Each of a robot arm's three big joints needs a body for gear, motor and brake, with a side outlet to the next link. Datum: where the joint axis (Z, toward the cap) and the outlet axis (X) cross.

- Gear, 110 mm across: enters from Z -62, seats at Z -26.5; twelve M4 on a 102 mm circle.
- Lip seal 100 x 110 x 5: pressed into the gear's bore, Z -60 to -55.
- Bearing 42 x 7: seat at Z -25, open toward the cap.
- Stator 85 x 18, bonded, Z -12 to 6.
- End shield, radius 54: lands at Z 14, piloted in the stator's bore; M3 at radius 50, at 90°, 180° and 270° from X.
- Cap: 116 mm round rim, tilted 10°, at Z 51 on the axis, higher toward X.
- Outlet: takes a 103 mm spigot, 11 long; the next link's face lies at X 75. Ten radial M4 at X 69.25, under a band from X 63.5; 3 mm guide pin on the cap side, midway between two screws.
- Wires pass from the cap's end into the outlet.

Up to 185 N m about either axis. 15,000 a year.

At 15,000 a year a die pays, so the body is cast in A380 and only its seats are machined. Three openings suit three cores: from the gear's end, the cap's end and the outlet. They have 0.6 to 1° of draft. Flat machined faces carry 0.4 mm of stock; the bores for gear, stator and spigot carry 0.3 mm at the mouth and, with the draft, up to 0.9 mm at the bottom.

The 116 mm outside leaves a 3 mm wall round the 110 mm gear bore. A shelf separates gear and motor. It is 3.5 mm thick under the motor and 6.5 mm further out, where the twelve M4 threads go right through it; the bearing's seat is bored in its hub.

The stator sits in a sleeve of its own, 3.5 mm thick. Between sleeve and outer wall a way 8 to 9 mm wide stays open, so that wires can pass round the motor into the outlet. Three ribs bridge it where the end shield's screws need metal.

The outlet ends in a turned collar with ten flats, 54 mm from its axis, on which the screw heads lie square. A groove takes the guide pin. A 3.5 mm radius blends outlet and barrel.

CAD program (FreeCAD, mm):

```python
"""Large housing."""

import FreeCAD as App
import Part
from FreeCAD import Vector
from math import cos, radians, sin, tan


class Sizes:
    """The named sizes of one piece or group."""


SHOULDER_OFFSET = 138
LEAD = 0.5  # lead-in chamfer
EDGE = 0.3  # broken edge
BOND = 0.1  # play on the diameter of a bonded seat; the stator's bore has half of it
STOCK = 0.4  # on die-cast faces that are machined
DRAFT = 1
SLOPE = tan(radians(DRAFT))
CLEAR = {3: 3.4, 4: 4.5, 5: 5.5, 6: 6.6, 8: 8.5}


class LARGE_COUPLING(Sizes):
    r = 58
    band = 11.5
    spigot = 51.5
    collar = 54.2
    flat = 54
    count = 10
    m = 4


SLIDE_RING = 0.8
RUNNING_GAP = 0.2


class GUIDE_PIN(Sizes):  # clocks each coupling
    groove = 3.1
    deep = 4.5


WALL = 2.8
FLOOR = 3.5
RIB = 6
LIP = 1.5  # shoulder behind a ball bearing


class CARRIER(Sizes):  # the end shield
    pilot = 2
    thread = 8


class LARGE(Sizes):
    """One size of joint module: the given sizes, and the levels along its axis that follow from them"""

    coupling = LARGE_COUPLING
    rim, blend, mouth, slant, crown = 62, 3.5, 51, 10, 72
    lip, seal, shelf, deck = 2.5, 5, 6.5, 14
    gear_r, ring, brim = 55, 20, 3.5
    gear_circle, gear_screws = 51, 12
    stator_r, stack, coil, stator_rim, sleeve = 42.5, 18, 5.5, 2.2, 3.5
    bearing_r, bearing_w, abut = 21, 7, 1.5
    rib_circle, ribs, carrier_r = 50, (90, 180, 270), 54

    r = coupling.r
    seat = -rim - RUNNING_GAP - SLIDE_RING  # where the output flange meets the next collar
    reach = coupling.band - seat  # from the origin to the next link's shoulder
    seal_z = seat + lip + LEAD
    land_top = seal_z + seal + LEAD
    ring_z = land_top + LEAD + coupling.m  # the main bearing's outer ring, behind the heads of its screws
    brim_z = ring_z + ring
    shelf_z = brim_z + brim
    shelf_top = shelf_z + shelf
    front_z = shelf_z + LIP
    coil_top = deck - CARRIER.pilot - LEAD
    stack_z = coil_top - coil - stack


LARGE_NECK = SHOULDER_OFFSET - LARGE.reach

ORIGIN = Vector(0, 0, 0)
AXIS = Vector(0, 0, 1)


def polar(r, angle, z=0):
    return Vector(r * cos(radians(angle)), r * sin(radians(angle)), z)


def spread(count, first=0.5):
    """Evenly spaced angles; the first lies that share of a step from x."""
    return [(k + first) * 360 / count for k in range(count)]


def outline(*corners, angle=0):
    """Half section of a round body through corners (r, z); a third number chamfers the corner, or rounds it if negative."""
    points = [polar(corner[0], angle, corner[1]) for corner in corners]
    edges = []
    end = points[-1]
    for k, corner in enumerate(corners):
        p = points[k]
        if len(corner) == 2:
            edges.append(Part.makeLine(end, p))
            end = p
            continue
        size = corner[2]
        back = (points[k - 1] - p).normalize()
        ahead = (points[k + 1] - p).normalize()
        if size > 0:
            first, last = p + back * size, p + ahead * size
            corner_edge = Part.makeLine(first, last)
        else:
            radius, half = -size, back.getAngle(ahead) / 2
            first, last = p + back * (radius / tan(half)), p + ahead * (radius / tan(half))
            middle = p + (back + ahead).normalize() * (radius / sin(half) - radius)
            corner_edge = Part.Arc(first, middle, last).toShape()
        edges += [Part.makeLine(end, first), corner_edge]
        end = last
    return Part.Face(Part.Wire(edges))


def neck_frame(neck):
    """The coupling at the end of a neck: origin in its shoulder, z outward, guide groove toward the cap."""
    return App.Placement(Vector(neck, 0, 0), App.Rotation(Vector(1, 0, 1), 180)).toMatrix()


def mouth_plane(j):
    """The slanted rim between housing and cap."""
    return App.Placement(Vector(0, 0, j.mouth), App.Rotation(Vector(0, 1, 0), -j.slant)).toMatrix()


def collar_cuts(c):
    """What is machined off a collar: its bore, its outside with a flat for each screw, the holes and the guide groove."""
    corners = [polar(c.flat / cos(radians(180 / c.count)), angle) for angle in spread(c.count, 0)]
    core = Part.Face(Part.makePolygon(corners + corners[:1])).extrude(Vector(0, 0, c.band + 2))
    flats = Part.makeCylinder(c.r + 2, c.band + 2).cut(core)
    cuts = [outline(
        (0, 0), (c.spigot, 0), (c.spigot, c.band, EDGE), (c.collar, c.band), (c.collar, 0),
        (c.r + 1, 0), (c.r + 1, c.band + 2), (0, c.band + 2)).revolve(ORIGIN, AXIS, 360)]
    for angle in spread(c.count):
        cuts.append(Part.makeCylinder(CLEAR[c.m] / 2, 2 * c.m, polar(c.flat - c.m, angle, c.band / 2), polar(1, angle)))
    cuts.append(Part.makeBox(
        2 * c.m, GUIDE_PIN.groove, GUIDE_PIN.deep + 1,
        Vector(c.spigot - c.m, -GUIDE_PIN.groove / 2, c.band - GUIDE_PIN.deep)))
    return flats.multiFuse(cuts).removeSplitter()


def cast_collar_corners(c, z=0):
    """From the shoulder of a collar as cast in to the axis."""
    top = z + c.band + STOCK
    return [(c.r, z + STOCK), (c.collar + STOCK + 2 * SLOPE * c.band, z + STOCK), (c.collar + STOCK, top), (0, top)]


def neck_outline(c, neck):
    """A neck narrows toward its barrel as its core does, so that its wall stays even."""
    return outline((0, -neck), (c.r - SLOPE * neck, -neck), *cast_collar_corners(c))


def neck_core_outline(c, neck):
    top = c.band + STOCK
    return outline((0, -neck), (c.spigot - EDGE - SLOPE * (neck + top), -neck), (c.spigot - EDGE, top), (0, top))


def housing_skin(j, neck):
    barrel = Part.makeCylinder(j.r, j.rim + j.crown, Vector(0, 0, -j.rim - STOCK))
    barrel.rotate(ORIGIN, AXIS, 180)
    branch = neck_outline(j.coupling, neck).revolve(ORIGIN, AXIS, 360).transformed(neck_frame(neck))
    skin = barrel.fuse(branch).removeSplitter()
    skin = skin.makeFillet(j.blend, [e for e in skin.Edges if isinstance(e.Curve, Part.BSplineCurve)])
    above = Part.makeBox(4 * j.r, 4 * j.r, 2 * j.r, Vector(-2 * j.r, -2 * j.r, 0))
    return skin.cut(above.transformed(mouth_plane(j)))


def gear_room(j):
    """Cored from the output end"""
    z0, z1, z2 = -j.rim - STOCK, j.shelf_z - STOCK, j.front_z + STOCK
    r, hole = j.gear_r - EDGE, j.bearing_r - j.abut - STOCK
    return outline(
        (0, z0), (r, z0), (r - SLOPE * (z1 - z0), z1, -1), (hole, z1), (hole - 0.2, z2), (0, z2)).revolve(ORIGIN, AXIS, 360)


def motor_room(j):
    """Cored from the cap's end: the bearing hub, the stator's sleeve, and the wire way round it with ribs for the carrier"""
    floor, deck, hub_top = j.shelf_z + FLOOR, j.deck + STOCK, j.front_z + j.bearing_w
    wall = j.r - WALL + 0.6 * SLOPE * (j.crown - j.mouth)
    sleeve, bore, ledge = j.stator_r + j.sleeve, j.stator_r - EDGE, j.stator_r - j.stator_rim + LEAD
    room = outline(
        (0, j.front_z + STOCK), (j.bearing_r - STOCK - 0.2, j.front_z + STOCK), (j.bearing_r - STOCK, hub_top),
        (j.bearing_r + WALL, hub_top), (j.bearing_r + WALL + EDGE, floor, -0.8), (ledge - 0.2, floor, -0.8), (ledge, j.stack_z + STOCK),
        (bore - SLOPE * (j.deck - j.stack_z), j.stack_z + STOCK), (bore, deck), (sleeve, deck), (sleeve + SLOPE * (deck - j.shelf_top), j.shelf_top, -0.8),
        (wall - 0.6 * SLOPE * (j.crown - j.shelf_top), j.shelf_top, -0.8), (wall, j.crown), (0, j.crown), angle=160).revolve(ORIGIN, AXIS, 360)
    x, top = sleeve - 1.5, RIB / 2
    foot = top + SLOPE * (deck - j.shelf_z)
    section = Part.Face(Part.makePolygon([
        Vector(x, -foot, j.shelf_z), Vector(x, foot, j.shelf_z), Vector(x, top, deck), Vector(x, -top, deck), Vector(x, -foot, j.shelf_z)]))
    rib = section.extrude(Vector(j.r - sleeve + 2, 0, 0))
    for angle in j.ribs:
        room = room.cut(rib.rotated(ORIGIN, AXIS, angle))
    return room


def neck_room(j, neck):
    """Cored through the neck; it stops at the gear's drum and opens into the wire way"""
    inside = j.r - 2 * WALL
    room = neck_core_outline(j.coupling, neck).revolve(ORIGIN, AXIS, 360).transformed(neck_frame(neck))
    drum = outline(
        (0, -j.rim), (j.r, -j.rim), (j.r, j.shelf_top - 2 * EDGE), (inside, j.shelf_top + EDGE),
        (inside, j.crown), (0, j.crown), angle=180).revolve(ORIGIN, AXIS, 360)
    return room.cut(drum)


j = LARGE
neck = LARGE_NECK

body = housing_skin(j, neck)
for room in (gear_room(j), motor_room(j), neck_room(j, neck)):
    body = body.cut(room)
bore, hole = j.stator_r + BOND / 4, j.bearing_r - j.abut
seats = outline(
    (0, -j.rim - 1), (j.r + 1, -j.rim - 1), (j.r + 1, -j.rim), (j.gear_r, -j.rim, LEAD), (j.gear_r, j.shelf_z), (hole, j.shelf_z), (hole, j.front_z),
    (j.bearing_r, j.front_z), (j.bearing_r, j.stack_z), (bore, j.stack_z), (bore, j.deck, EDGE),
    (j.carrier_r + LEAD, j.deck), (j.carrier_r + LEAD, j.deck + 1), (0, j.deck + 1)).revolve(ORIGIN, AXIS, 360)
body = body.cut(seats)  # seats of gear, bearing, stator and carrier
body = body.cut(collar_cuts(j.coupling).transformed(neck_frame(neck)))
for angle in spread(j.gear_screws):
    body = body.cut(Part.makeCylinder(j.coupling.m / 2, j.shelf + 1, polar(j.gear_circle, angle, j.shelf_z)))
for angle in j.ribs:
    body = body.cut(Part.makeCylinder(3 / 2, CARRIER.thread, polar(j.rib_circle, angle, j.deck - CARRIER.thread)))

result = body.removeSplitter()
Part.show(result)
```
